Please design the drop bolt that holds the foot of a hinged cabin door. It must fall by itself when the door is shut, and be lifted 22 mm by hand to open. Heights are from the top of the machine's iron rim.

- Socket in the rim: 46 mm along the door, 11 mm across, 24 mm deep.
- The bolt slides between two door skins 10.2 mm apart. The door's foot has an opening 32.6 mm long for it; the outer skin supports it from 16 mm up.
- Hand slot in the outer skin: 14.5 mm wide, from 173 to 209 mm. A bought grip with a 14 mm neck and an M8 stud 9 mm long moves in it, and its neck meets the slot's ends. Oil must not splash out there while the door is shut.
- Load: 500 N on the door's foot, across the skins.

Forty a year.

The bolt is a plain bar, laser-cut from 9.53 mm S235 plate. That leaves 0.67 mm of play between the skins, enough to fall freely. Its 32 mm width has 0.6 mm of play in the foot's opening.

At rest it reaches 16 mm into the socket and stays 8 mm off its floor, so dirt does not hold it up. Lifted 22 mm, it clears the rim by 6.

Taken at mid-socket, the push acts 24 mm below the skin: 500 · 24 over 32 · 9.53²/6 = 484 mm³ gives 25 MPa.

The bar is 226 mm long. Its top then stands at 210 mm, just above the hand slot, so the shut bolt covers the slot from inside. The M8 thread for the grip lies 30 mm below the top. At 0.54 kg it drops by its own weight. Corners of radius 5, tumbled edges and zinc plating help it slide.

The model, in OpenSCAD:

```openscad
// Corner door bolt, drawn in its place on the machine: x from the middle of the cabin's width,
// y from the bed's front face, z from the floor. The rim's top, from which the brief counts, lies at RIM_TOP.

$fn = 96;

RIM_TOP = 880;
SHEET = 2.28;
HALF_WIDTH = 1225;
INSIDE_X = HALF_WIDTH - SHEET;
LINING_GAP = 10.2;

// between the skins; it drops into the rim
BOLT_Y = 110;
BOLT_WIDE = 32;
BOLT_THICK = 9.53;
BOLT_Z = [RIM_TOP - 16, 1090];
BOLT_GRIP = 1060;
BOLT_ROUND = 5;
GRIP_D = 8;

BOLT_X = LINING_GAP / 2 - INSIDE_X;

function size(span) = span[1] - span[0];

// A rectangle over the spans u and v, with its corners rounded by r.
module oblong(u, v, r) {
    translate([u[0] + r, v[0] + r])
        offset(r = r)
            square([size(u) - 2 * r, size(v) - 2 * r]);
}

module bolt() {
    translate([BOLT_X - BOLT_THICK / 2, 0, 0])
        rotate([90, 0, 90])
            linear_extrude(height = BOLT_THICK)
                difference() {
                    oblong([BOLT_Y - BOLT_WIDE / 2, BOLT_Y + BOLT_WIDE / 2], BOLT_Z, BOLT_ROUND);
                    translate([BOLT_Y, BOLT_GRIP])
                        circle(d = GRIP_D);
                }
}

bolt();
```
